Job: close the back of a socket's inner box before soft PVC is moulded round it at 15 MPa. No melt may enter.
- Datum: centre of the socket's mouth, z inward, pins along x.
- Case: bore 33.6, outside 38.4, rim at z 31.2. A plate inside it ends at z 30.
- Two contacts, turned by 180°, each fill x 4 to 12.45, y ±5.6, up to z 45.2; pins push them back.
- Each tail, 7 × 0.6, outer face x 4.55, leaves rearward round a 1.2 bend. Its barrel reaches x 0.95 and y 5.3 and must pass; a plastic tongue then fills the rest up to z 48.2.
- Earth rivet, 4.0 across, at y −9, ending at z 38.8. Its 2.8 mm core runs back from there.
- Soft handle, about 32 × 18, to z 70, without thick lumps; the 8 mm cord lies on its axis.
- 100,000 a year.

A snapped joint would leave a slit for the melt, so the cap is welded ultrasonically into the case, all round. It is moulded in glass-filled PBT, V0, like a case that it can be welded to. A spigot 34.2 across and 1.2 deep melts its way into the bore, until a 38.4 flange sits on the rim. Moulded at 33.6, like the bore, it would have nothing to melt, and the joint would not seal; so it is 0.3 larger all round. Its front edge is chamfered to 33.4, so that it enters the bore.

Over each contact stands a hood with walls of about 2.6 and a roof of 3, stiff enough for the pressure. The roof, at z 45.2, also takes the pin's push on the contact. A window in it lets tail and barrel through, and the tongue then plugs it.

The rivet's hole is 3.97, so the rivet is 0.03 tight; more would risk cracking this brittle plastic. Between the hoods a valley leaves room for the earth core.

Two fins, 1.5 thick and 12 wide, run back to z 67 at x ±8.6. They split up the thick PVC of the handle and leave the cord free between them.

CAD program (CadQuery, mm):

```python
"""Rear cap. Welded into the case, it shuts in the two contact sleeves; only their tails and the rivet pass, each in a press fit."""

import math

import cadquery as cq

DRAFT = 0.6
PLAY = 0.3
PRESS = 0.03
RIB_T = 1.5
RIVET_Y = -9
CASE_D, CASE_BORE, WELD_L = 38.4, 33.6, 1.2  # the round case, and the depth of the cap's shear joint
MELT, LEAD = 0.3, 0.1  # all round: what the spigot has over the bore, to melt in the weld, and the clearance of its front edge
STRIP_T, BEND_R = 0.6, 1.2
SLEEVE_W, SLEEVE_X, SLEEVE_Z = 6.5, 9.2, 44.6  # a contact sleeve's width, the x of its middle, and the z of its base's front face
TAIL_X = 4.25
TAIL_W = 7
RIVET_D = 4
SHUTTER_Z = 26.65
FLOAT = 1.15
CARRIER_T = 2.2
CAP_T, HOOD_Z, POCKET_H, POCKET_R = 2.5, 48.2, 11.7, 0.8
HOOD_X, HOOD_W, HOOD_H, HOOD_R, VALLEY_Y = 9.3, 12.2, 16.8, 3, 6.6  # a hood over each sleeve; the earth core lies in the valley between them
CAP_FIN_X, CAP_FIN_W, CAP_FIN_Z = 8.6, 12, 67
CARRIER_Z = SHUTTER_Z + FLOAT
CAP_Z = CARRIER_Z + CARRIER_T
CASE_Z = CAP_Z + WELD_L
BARREL_R = BEND_R + STRIP_T
WINDOW_X, WINDOW_Y = (TAIL_X + STRIP_T / 2 - 2 * BARREL_R - 0.1, TAIL_X + STRIP_T / 2), (-TAIL_W / 2, TAIL_W / 2 + BARREL_R + 0.1)  # lets the barrel pass
POCKET_X = WINDOW_X[1], SLEEVE_X + SLEEVE_W / 2 + PLAY


def span(x, y, radius=0, grow=0):
    """A rectangle between two x and two y, grown all round; a single number is a width about the axis."""
    (x0, x1), (y0, y1) = (v if isinstance(v, tuple) else (-v / 2, v / 2) for v in (x, y))
    sketch = (
        cq.Sketch()
        .push([((x0 + x1) / 2, (y0 + y1) / 2)])
        .rect(x1 - x0 + 2 * grow, y1 - y0 + 2 * grow)
        .reset()
    )
    return sketch.vertices().fillet(radius + grow).reset() if radius else sketch


def drafted(x, y, bottom, top, radius=0):
    """A block with the given span at its top, widening by the draft down to its bottom."""
    height = top - bottom
    foot = span(x, y, radius, height * math.tan(math.radians(DRAFT)))
    head = span(x, y, radius).moved(cq.Location(cq.Vector(0, 0, height)))
    return cq.Workplane("XY", origin=(0, 0, bottom)).placeSketch(foot, head).loft()


def cap_shape():
    """The cap's outside: a spigot and a flange for the weld, two hoods, and two fins that keep the PVC's wall even."""
    spigot = cq.Workplane("XY", origin=(0, 0, CAP_Z)).circle(CASE_BORE / 2 + MELT).extrude(WELD_L)
    spigot = spigot.faces("<Z").edges().chamfer(MELT + LEAD)  # leads it into the bore
    flange = cq.Workplane("XY", origin=(0, 0, CASE_Z)).circle(CASE_D / 2).extrude(CAP_T - WELD_L)
    hood = drafted((HOOD_X - HOOD_W / 2, HOOD_X + HOOD_W / 2), HOOD_H, CASE_Z, HOOD_Z, HOOD_R)
    valley = drafted(2 * HOOD_X, 2 * VALLEY_Y, CASE_Z, HOOD_Z)
    fins = (
        cq.Workplane("XY", origin=(0, 0, HOOD_Z))
        .rarray(2 * CAP_FIN_X, 1, 2, 1)
        .rect(RIB_T, CAP_FIN_W)
        .extrude(CAP_FIN_Z - HOOD_Z, taper=DRAFT)
    )
    return spigot.union(flange).union(hood).union(hood.mirror("YZ")).union(valley).union(fins)


seat = SLEEVE_Z + STRIP_T
pocket = drafted(POCKET_X, POCKET_H, CAP_Z, seat, POCKET_R)
window = drafted((WINDOW_X[0] + PRESS / 2, WINDOW_X[1]), WINDOW_Y, CAP_Z, HOOD_Z)
bend = (  # room for the tail's bend
    cq.Workplane("XY", origin=(0, 0, seat))
    .placeSketch(span((TAIL_X, WINDOW_X[1] + BEND_R), TAIL_W))
    .extrude(BEND_R)
)
room = pocket.union(window).union(bend)

cap = (
    cap_shape()
    .cut(room)
    .cut(room.rotate((0, 0, 0), (0, 0, 1), 180))
    .copyWorkplane(cq.Workplane("XY", origin=(0, 0, CAP_Z + CAP_T)))
    .pushPoints([(0, RIVET_Y)])
    .hole(RIVET_D - PRESS, CAP_T)
)

result = cap
```
